The counterweight of a spinning drone is a stack of steel. This part holds it on three 0.8 mm carbon rods. Datum: the counterweight's centre, z up.

- Steel: a 10 × 10 × 7.5 mm block with its top at z = 5, over an 8 × 8 × 2.5 mm trim block. Both are turned 12 degrees about z. They go in from above, and come out again for grinding before they are fixed.
- Rods (point on the axis; direction out): (0, 0, 0; -0.16, 0.89, -0.43), (-1.7, 0.3, 0.3; 0.28, 0.85, 0.44) and (-0.8, -0.8, 1.5; -0.43, 0.82, -0.37).
- A separate lid closes the top from z = 5 upwards, within a 12.8 mm circle.
- A 4.5 mm tracking ball sits at (2.6, -4.4, -8).
- At 25 turns a second the whole counterweight pulls with 14 N towards (0.29, -0.96, 0). One rod then carries about 17 N.
- Ten a year.

A ball of 16 mm wraps nearly all of the steel. At mid-height it leaves 2.8 mm of wall behind the middle of each face, which takes the 14 N. The block's upper corners stand out of the ball, which saves a larger one.

The pocket is stepped for the two blocks, with 0.2 mm of play on each side, so they lift out for grinding. The ball is cut off at z = 5 for the lid.

Steel fills the middle, so the rods cannot end there. Each gets a horn outside the pocket, 7.4 mm thick at its root and 2.4 mm at the tip, with a hollow flank. The drilled 0.9 mm bores hold 4.3 to 5 mm of rod. At 17 N on 5 mm the glue sees 17/(π × 0.8 × 5) = 1.4 MPa.

It is printed in PLA, pocket up, on a flat at z = -7.5, with supports under the ball and horns. A hollow seat takes the tracking ball.

The model, in FreeCAD:

```python
"""Weight shell. The steel's four upper corners stand out of the ball beside the lid."""

import FreeCAD as App
import Part
from FreeCAD import Vector

GLUE = 0.05  # bond line
NODE_D = 5
NODE_LEFT = Vector(-12.8, -0.7, NODE_D / 2)
NODE_FRONT = Vector(10.3, -12.7, NODE_D / 2)
MOTOR = Vector(37.6, 7.3, 63)
WEIGHT = Vector(19, -63.5, 28.2)
ROD_STEP = 0.1
SOCKET_D, SOCKET_LEAD, DRILL_POINT = 0.9, 0.3, 0.27  # every socket is a drilled bore, closed all round the rod
BOSS_TIP_D = 2.4
MARKER_D = 4.5
BALL_D, BALL_FLAT = 16, 7.5
BLOCK, BLOCK_H, BLOCK_R, BLOCK_TOP, BLOCK_TURN = 10, 7.5, 0.5, 5, 12
TRIM, TRIM_H = 8, 2.5  # ground to balance the craft
POCKET_PLAY, POCKET_FLOOR = 0.2, BLOCK_TOP - BLOCK_H - GLUE
LID_SEAT_D = 12.8
HORN_D, HORN_SINK, HORN_HOLLOW = 7.4, 2.2, 0.45  # the shell's rod sockets blend into the ball: root, its depth in the ball, sag of the flank
FRAMES = {"Left node": NODE_LEFT, "Front node": NODE_FRONT, "Motor mount": MOTOR, "Weight shell": WEIGHT}


def end(piece, point, reach, stop, spare=GLUE):
    """A rod's end: it aims at point, stops at stop and leaves its boss at reach; its bore is spare deeper."""
    return dict(piece=piece, point=Vector(*point), reach=reach, stop=stop, spare=spare)


def fed(piece, point, reach, tail):
    """The rod is fed in through this node from behind, and ends flush at tail beyond point"""
    return end(piece, point, reach, -tail)


RODS = {
    "Weight strut": (fed("Front node", (-0.4, -0.3, 1.4), 4, 3.6), end("Weight shell", (0, 0, 0), reach=11.5, stop=7.2)),
    "Weight stay": (end("Weight shell", (-1.7, 0.3, 0.3), reach=12.5, stop=8.2, spare=0.4), end("Motor mount", (1, -6, -1.6), reach=4.8, stop=0.7)),
    # The weight needs this third rod, fast at both ends, to bear the spin: the tie and the spur are two rods, glued where they meet at the left node
    "Weight tie": (fed("Left node", (-1.2, -2, -0.3), 3.2, 3.6), end("Weight shell", (-0.8, -0.8, 1.5), reach=15, stop=10)),
}
MARKERS = [
    ("Weight shell", Vector(2.6, -4.4, -8)),
]


def rod_line(name):
    """Where a rod starts, the way it points, and its cut length."""
    first, last = RODS[name]
    a, b = (FRAMES[e["piece"]] + e["point"] for e in (first, last))
    way = (b - a).normalize()
    return a + way * first["stop"], way, ROD_STEP * round(((b - a).Length - first["stop"] - last["stop"]) / ROD_STEP)


def sockets(piece):
    """For each rod on a piece: the placement of its mouth (z outward), the boss's length and the bore's depth."""
    found = []
    for name, ends in RODS.items():
        start, way, length = rod_line(name)
        for e, tip, out in zip(ends, (start, start + way * length), (way, way * -1)):
            if e["piece"] == piece:
                origin = e["point"] + out * e["reach"]
                mouth = App.Placement(origin, App.Rotation(Vector(0, 0, 1), out))
                depth = (origin - (tip - FRAMES[piece])).Length + e["spare"]
                found.append((mouth, e["reach"], depth))
    return found


def revolved(wire, mouth):
    """A profile drawn in XZ, revolved about z and set on a mouth."""
    solid = Part.Face(wire).revolve(Vector(0, 0, 0), Vector(0, 0, 1), 360)
    solid.Placement = mouth
    return solid


def drill(mouth, d, depth, lead=SOCKET_LEAD):
    """A drilled hole with its point and its lead-in, from a mouth whose z points out of it."""
    r = d / 2
    points = [(0, 1), (0, -depth - DRILL_POINT * d / SOCKET_D), (r, -depth), (r, -lead), (r + lead, 0), (r + lead, 1), (0, 1)]
    return revolved(Part.makePolygon([Vector(x, 0, z) for x, z in points]), mouth)


def horn(mouth, reach):
    tip = Vector(BOSS_TIP_D / 2, 0, 0)
    root = Vector(HORN_D / 2, 0, BALL_D / 2 - HORN_SINK - reach)
    flank = tip - root
    inward = Vector(-flank.z, 0, flank.x).normalize()
    middle = (root + tip) * 0.5 + inward * HORN_HOLLOW
    lines = Part.makePolygon([root, Vector(0, 0, root.z), Vector(0, 0, 0), tip])
    return revolved(Part.Wire(lines.Edges + [Part.Arc(tip, middle, root).toShape()]), mouth)


def block(side, z, height, more=0.0):
    width = side + 2 * more
    box = Part.makeBox(width, width, height, Vector(-width / 2, -width / 2, z))
    corners = [e for e in box.Edges if e.BoundBox.ZLength > height / 2]
    return box.makeFillet(BLOCK_R + more, corners).rotated(Vector(0, 0, 0), Vector(0, 0, 1), BLOCK_TURN)


part = Part.makeSphere(BALL_D / 2)
for mouth, reach, _ in sockets("Weight shell"):
    part = part.fuse(horn(mouth, reach)).removeSplitter()
part = part.cut(Part.makeCylinder(LID_SEAT_D / 2, BALL_D, Vector(0, 0, BLOCK_TOP)))
# stands on the printer's bed
part = part.cut(Part.makeBox(4 * BALL_D, 4 * BALL_D, BALL_D, Vector(-2 * BALL_D, -2 * BALL_D, -BALL_FLAT - BALL_D)))
part = part.cut(block(BLOCK, POCKET_FLOOR, BALL_D, POCKET_PLAY))
part = part.cut(block(TRIM, POCKET_FLOOR - TRIM_H - GLUE, TRIM_H + GLUE, POCKET_PLAY))
for _, centre in MARKERS:
    part = part.cut(Part.makeSphere(MARKER_D / 2 + GLUE, centre))
for mouth, _, depth in sockets("Weight shell"):
    part = part.cut(drill(mouth, SOCKET_D, depth))

result = part.removeSplitter()
Part.show(result)
```
